- Joins a robot's wheel to the last gear of its drive and carries both.
- Positions run inward from the wheel's outer face, where the axle should end flush.
- Wheel hub: 0 to 9, bore 2.98, pressed on last.
- Outer bearing: plain plastic bore 4.2, from 18 to 26.5. The axle enters it from the inside, with the gear already fitted.
- Gear: 35 to 43, bore 2.98, pressed on.
- Inner bearing: plain plastic bore 3.2, from 43.3 to 48.8.
- Wheel and gear need definite stops when they are pressed on.
- Load: 2.3 N at 7 mm; 0.11 N m when the wheel is held, with 9.2 N from the gear's teeth at 36 mm; up to 120 rpm.
- Indoor use, no lubrication. 4,000 a year.

Two pressed parts need two stops, so the axle is 4 mm thick in the middle and 3 mm at both ends. The shoulders lie at 9 and 35 mm and set the distance between wheel and gear, however hard they are pressed.

The 3 mm wheel end, knurl included, passes freely through the 4.2 mm bearing. The axle can therefore go in from the gear side.

Bright 303 rod of 4 mm is already the outer journal; only the ends are turned. It cuts freely and doesn't rust in a dry plastic bearing.

The hubs have just 0.02 mm of interference, so knurls under wheel and gear carry the torque. The program draws both seats plain; the axle must be made with knurls raised by 0.1 mm, from 1.5 to 7 mm and from 37 to 42 mm. At 0.11 N m the 3 mm section sees 110 / 5.3 = 21 MPa in shear. The tooth force bends the 3 mm gear seat between the bearings: 9.2 × 14 × 9.7 / 23.7 = 53 N mm, or 20 MPa.

Overall length is 48.5 mm, which leaves 5.2 mm in the inner bearing. Both ends are chamfered 0.3 mm.

The part in CadQuery (millimetres):

```python
"""Axle. The knurls under the wheel and under the output gear aren't drawn; z runs inward from the outer end."""

import cadquery as cq

GEARBOX_Y = 35
WALL = 2
LEAD_IN = 0.3
ROD_D = 3
OUTPUT_L = 8
THRUST_H = 0.4
END_PLAY = 0.1
GEAR_STEP = 4
FIRST_DEPTH = WALL + THRUST_H + END_PLAY
SECOND_DEPTH = FIRST_DEPTH + GEAR_STEP
OUTPUT_DEPTH = SECOND_DEPTH + GEAR_STEP
WHEEL_Y = 59.5
HUB_L = 9
AXLE_D, JOURNAL_L = 4, 5.5
GEAR_SHOULDER = WHEEL_Y - GEARBOX_Y + OUTPUT_DEPTH
AXLE_L = GEAR_SHOULDER + OUTPUT_L + JOURNAL_L


def rod(diameter, length):
    return (
        cq.Workplane("XY")
        .circle(diameter / 2)
        .extrude(length)
        .edges("%CIRCLE")
        .chamfer(LEAD_IN)
    )


axle = rod(ROD_D, AXLE_L).union(
    cq.Workplane("XY", origin=(0, 0, HUB_L))
    .circle(AXLE_D / 2)
    .extrude(GEAR_SHOULDER - HUB_L)
)

result = axle
```
